Needed: the axle on which an exoskeleton's leg swings at the hip, 20 a year.

- Datum: the wearer-side face of a 6 mm aluminium hip plate, outward positive. The plate has a 12 mm hole with a 1 mm chamfer on that face, and four M4 threads on a 25 mm circle round it.
- The leg's yoke turns outside the plate on two PTFE-lined bushes of 12 mm bore. Over their flanges they measure 16 mm, and need 0.1 mm of end play.
- A washer of 18 mm with a 6.4 mm hole will keep the yoke on. Removing the leg in the field should take one hand tool.
- Worst moment across the axle: 42 N m.
- A soft pad will be bonded over the wearer's side, which must be flat and lie close to the plate.
- The leg swings at every pace of the wearer, through 140 degrees at most, in rain and dust.

An axle held at one end only sees its full moment where it leaves the plate, so it must be solid there. It is a stub with a flange: 11.98 mm in diameter gives 42,000 / (π x 11.98³ / 32) = 249 MPa. That calls for hardened steel, and the lined bushes want a hard, smooth surface that doesn't rust. So it is turned from 420 stainless, hardened and ground.

The flange, 36 mm across and 4 mm thick, lies on the wearer's side, where four countersunk M4 leave nothing proud. If one screw alone resists tipping, 30.5 mm from the far edge, it pulls with 1.4 kN. A 0.8 mm radius eases the root and fits inside the plate's chamfer.

The shank ends at 22.1 mm: plate, bushes and end play. The washer therefore tightens against the axle and leaves the yoke free. Its M6 thread is 10 mm deep and stops well short of the root.

The model, in CadQuery:

```python
"""Swing pin."""

import cadquery as cq

PITCH = {6: 1}
TAP_DRILL = {6: 5}
CLEAR = {4: 4.5}
SUNK_HEAD = 2.24  # ISO 10642 head, in diameters
LEAD_IN = 0.3
SLIP = 0.02
BUSH_FLANGE_T = 1
END_PLAY = 0.1
YOKE_R = 18
YOKE_T = 14
SWING_PIN_D = 12
HIP_PLATE_T = 6
SWING_FLANGE_T = 4
SWING_FLANGE_PCD = 25
SWING_ROOT_R = 0.8
SWING_THREAD = 10

SWING_PIN_TOP, SWING_SHANK_D = HIP_PLATE_T + YOKE_T + 2 * BUSH_FLANGE_T + END_PLAY, SWING_PIN_D - SLIP


def make_swing_pin():
    """A stub axle, solid where it leaves the hip plate, with its flange screwed to the plate's inner side.
    The worst moment across it, 42 N m, bends it with 250 MPa, pulls on a screw with 1.4 kN and loads the bushes with 110 MPa."""
    shank_r = SWING_SHANK_D / 2
    pin = (
        cq.Workplane("XZ")
        .moveTo(0, -SWING_FLANGE_T)
        .lineTo(YOKE_R - LEAD_IN, -SWING_FLANGE_T)
        .lineTo(YOKE_R, -SWING_FLANGE_T + LEAD_IN)
        .lineTo(YOKE_R, 0)
        .lineTo(shank_r + SWING_ROOT_R, 0)
        .tangentArcPoint((shank_r, SWING_ROOT_R), relative=False)
        .lineTo(shank_r, SWING_PIN_TOP - 0.5)
        .lineTo(shank_r - 0.5, SWING_PIN_TOP)
        .lineTo(0, SWING_PIN_TOP)
        .close()
        .revolve(360, (0, 0, 0), (0, 1, 0))
    )

    # Blind thread, drilled two pitches deeper
    pin = pin.faces(">Z").workplane().hole(TAP_DRILL[6], SWING_THREAD + 2 * PITCH[6])
    pin = pin.faces(">Z").workplane().hole(6, SWING_THREAD)

    # Countersunk flange screws
    return (
        pin.faces("<Z")
        .workplane()
        .polarArray(SWING_FLANGE_PCD / 2, 0, 360, 4)
        .cskHole(CLEAR[4], 4 * SUNK_HEAD, 90)
    )


result = make_swing_pin()
```
